A robot arm's turntable is held down by four plastic guides whose lips reach over the disc's flange. This piece goes under a guide and sets the play below its lip.

From the turntable's axis, in mm:

- Guide's foot: radius 55.2 to 64.2, over 30° plus rounded ends. Its two M3 screws sit at radius 59.7, 12° to each side of the middle.
- The lip's underside is 6.7 above the foot.
- Balls, races and flange stack up to 7.0, give or take 0.3.
- Wanted play: 0.1 to 0.3.
- The turning flange reaches radius 55.
- The lip holds about 44 N upward, which the screws take.

Four are needed a year, indoors.

The nominal stack is 0.3 taller than the guide's step, so 0.5 under the foot leaves 0.2 of play, the middle of the range. The stack varies by more than the play may. Machining each guide to suit would be slow, so the thickness is chosen at assembly with a feeler gauge.

That asks for material sold in fine, accurate steps: stainless shim stock, which also won't rust or creep under the screws. The laser cuts the same outline from any thickness.

The outline follows the guide's foot, but is 8 wide instead of 9. Its inner edge lies at radius 55.7, so it stays 0.7 clear of the turning flange and doesn't show outside the foot. Two 3.4 holes pass the guide's own screws.

CAD program (CadQuery, mm):

```python
"""Guide shim."""

import math
import cadquery as cq

CLEAR = {2: 2.3, 2.5: 2.8, 3: 3.4, 3.5: 3.8, 4: 4.5, 6: 6.6}
TABLE_D = 110
GUIDE_W = 9
GUIDE_PLAY = 0.2
GUIDE_ARC = 30
GUIDE_SCREW = 12
SHIM_W, SHIM_T = 8, 0.5  # each guide's shim is picked from 0.2 to 0.8 thick, to leave 0.1 to 0.3 under its lip
GUIDE_BORE = TABLE_D / 2 + GUIDE_PLAY
GUIDE_R = GUIDE_BORE + GUIDE_W / 2
SIDES = (-1, 1)


def polar(r, angle):
    return (r * math.cos(math.radians(angle)), r * math.sin(math.radians(angle)))


GUIDE_SCREWS = [polar(GUIDE_R, s * GUIDE_SCREW) for s in SIDES]

inner_r = GUIDE_R - SHIM_W / 2
outer_r = GUIDE_R + SHIM_W / 2

shim = (
    cq.Workplane("XY")
    .moveTo(*polar(inner_r, -GUIDE_ARC / 2))
    .threePointArc((inner_r, 0), polar(inner_r, GUIDE_ARC / 2))
    .tangentArcPoint(polar(outer_r, GUIDE_ARC / 2), relative=False)
    .threePointArc((outer_r, 0), polar(outer_r, -GUIDE_ARC / 2))
    .tangentArcPoint(polar(inner_r, -GUIDE_ARC / 2), relative=False)
    .close()
    .extrude(SHIM_T)
    .faces(">Z")
    .workplane(origin=(0, 0, 0))
    .pushPoints(GUIDE_SCREWS)
    .hole(CLEAR[3])
)

result = shim
```
